The lid of a small geared motor, which also locates the gear pins and carries the output. Datum: its underside, can axis, leads toward +x.
- Can: inner radius 11.2, outer 12. The rim's notches are 0.8 deep, with floors at the datum: 8 wide on ±y, 10 wide on -x, and all beyond x = 7.9. On +x a window for the lead cover, 12.8 wide and open at the rim, parts the wall.
- Pins of 1.0 mm, up to 0.8 high, at (0, 0), (4.97, 1.24), (1.72, 5.55) and (-4.12, 5.11).
- Output hub: plastic, 6.74 mm, at (-6.5, 0), reaching 1.9 up, with a 0.3 chamfer. About 19 N sideways at worst.
- Two tenons, 2.5 × 0.8 and 0.75 high, at (0, ±10.5).
- The lead cover must be kept down; its recess is 9.8 wide and reaches x = 14.6.
- The closing tool stakes the can's rim over the plate's edge at ±55° and ±133°, which holds the plate down. Its noses dip 0.2 below the top face there, at radius 10.
- Nothing over 2 mm above the top face.

Four pins, two tenons and a bearing must agree in position, so one die cuts them all in one piece of 0.8 mm mild steel, later zinc plated.

A plain hole would bear the output on less than 0.8 mm. I draw up a collar, 6.8 mm in bore and 1.2 high, which gives about 1.2 mm of straight contact with the chamfered hub: 19/(6.74 × 1.2) = 2.3 MPa, low for plastic on steel. The play is 0.06 mm.

The disc's radius is 11.15 mm, and five lugs reach out to 12 and rest on the notches' floors. They set the height and stop the plate from turning. On the leads' side a tongue 9.6 mm wide runs to x = 14.5 and holds the cover down.

The pin holes are 1.03 mm, countersunk from below so that the plate drops over all the tips. Pockets of 3 × 0.8 mm, coined 0.2 deep, clear the closing tool.

CAD program (CadQuery, mm):

```python
"""Front plate."""

from math import acos, atan2, cos, degrees, dist, hypot, radians, sin
import cadquery as cq

T = 0.8
BEND_R = 0.4
CORNER_R = 0.4
PLAY = 0.1  # in notches and slots
SLIP_FIT = 0.03  # of pins in the holes that locate them; 0.02 once these are plated
SINK = 0.15  # coined into the mouths of the smallest holes
CAN_R = 12
EAR_W = 8
NOSE_W = 10  # rim notch behind the shaft
SEAT_X = 7.9  # rim notch on both sides of the window
STAKE_ANGLES = (55, 133, -133, -55)
PLATE_R = 11.15  # just inside the can's wall
MESHES = ((0.25, 9, 32, -0.3), (0.3, 11, 25, -0.3), (0.3, 11, 28, -0.3), (0.3, 9, 28, 0))
PINION_SHIFT = 0.3  # modules
GEAR_1_ANGLE = 14  # about the rotor
GEAR_3_ANGLE = 65  # about the output
PIN_D = 1  # hard-drawn wire, held at both ends
TAB_Y = 10.1
TENON_W = 2.5
OUTPUT_OFFSET = 6.5
COLLAR_BORE = 6.8
COLLAR_H = 1.2
TONGUE_W = 9.6
TONGUE_X = 14.5
POCKET = (3, 0.8, 0.2)  # coined beside each stake: long, wide, deep
POCKET_R = 10  # the pockets stop short of the plate's edge
BASE = (True, True, False)
NEAR = 0.01  # for picking edges and corners


def polar(r, angle, centre=(0, 0)):
    return (centre[0] + r * cos(radians(angle)), centre[1] + r * sin(radians(angle)))


def heading(a, b):
    return degrees(atan2(b[1] - a[1], b[0] - a[0]))


CENTRES = [module * ((pinion + wheel) / 2 + PINION_SHIFT + shift) for module, pinion, wheel, shift in MESHES]
ROTOR_XY = (0, 0)
OUTPUT_XY = (-OUTPUT_OFFSET, 0)
GEAR_1_XY = polar(CENTRES[0], GEAR_1_ANGLE)
GEAR_3_XY = polar(CENTRES[3], GEAR_3_ANGLE, OUTPUT_XY)
SPAN = dist(GEAR_1_XY, GEAR_3_XY)
SWING = degrees(acos((CENTRES[1] ** 2 + SPAN**2 - CENTRES[2] ** 2) / (2 * CENTRES[1] * SPAN)))
GEAR_2_XY = polar(CENTRES[1], heading(GEAR_1_XY, GEAR_3_XY) - SWING, GEAR_1_XY)
GEAR_XYS = (GEAR_1_XY, GEAR_2_XY, GEAR_3_XY)
TENON_XYS = [(0, side * (TAB_Y + T / 2)) for side in (1, -1)]


def is_outer_corner(edge):
    c = edge.Center()
    return hypot(c.x, c.y) > CAN_R - NEAR and abs(c.y) > NEAR


def front_blank():
    """A disc inside the rim, with lugs that lie in its notches and a tongue over the lead cover."""
    return (
        cq.Workplane("XY")
        .rect(EAR_W - 2 * PLAY, 3 * CAN_R)
        .extrude(T)
        .moveTo(-CAN_R, 0)
        .rect(2 * CAN_R, NOSE_W - 2 * PLAY)
        .extrude(T)
        .moveTo(SEAT_X + PLAY + CAN_R / 2, 0)
        .rect(CAN_R, 2 * CAN_R)
        .extrude(T)
        .intersect(cq.Workplane("XY").circle(CAN_R).extrude(T))
        .union(cq.Workplane("XY").circle(PLATE_R).extrude(T))
        .union(cq.Workplane("XY").moveTo(TONGUE_X / 2, 0).rect(TONGUE_X, TONGUE_W).extrude(T))
        .edges("|Z")
        .filter(is_outer_corner)
        .fillet(CORNER_R)
    )


bore_r, collar_r = COLLAR_BORE / 2, (COLLAR_BORE + T) / 2
# Drawn collar for the output
plate = (
    front_blank()
    .copyWorkplane(cq.Workplane("XY", origin=(*OUTPUT_XY, T + COLLAR_H)))
    .circle(collar_r)
    .extrude(-COLLAR_H)
    .moveTo(0, 0)
    .hole(COLLAR_BORE)
)
for radius in (collar_r, bore_r):
    plate = (
        plate.edges("%CIRCLE")
        .filter(lambda e: abs(e.radius() - radius) < NEAR)
        .edges("<Z")
        .fillet(BEND_R)
    )

# Holes for the tips of the four pins, slots for the gear plate's tenons
underside = cq.Plane(origin=(0, 0, 0), xDir=(1, 0, 0), normal=(0, 0, -1))  # its y runs along -Y
plate = (
    plate.copyWorkplane(cq.Workplane(underside))
    .pushPoints([(x, -y) for x, y in (ROTOR_XY, *GEAR_XYS)])
    .cskHole(PIN_D + SLIP_FIT, PIN_D + 2 * SINK, 90, depth=T)
    .copyWorkplane(cq.Workplane("XY"))
    .pushPoints(TENON_XYS)
    .rect(TENON_W + PLAY, T + PLAY)
    .cutThruAll()
)

# Coined pockets clear the noses of the staking tool
pocket = cq.Workplane("XY").box(*POCKET, centered=BASE)
for a in STAKE_ANGLES:
    plate = plate.cut(
        pocket.rotate((0, 0, 0), (0, 0, 1), a + 90).translate((*polar(POCKET_R, a), T - POCKET[2]))
    )

result = plate
```
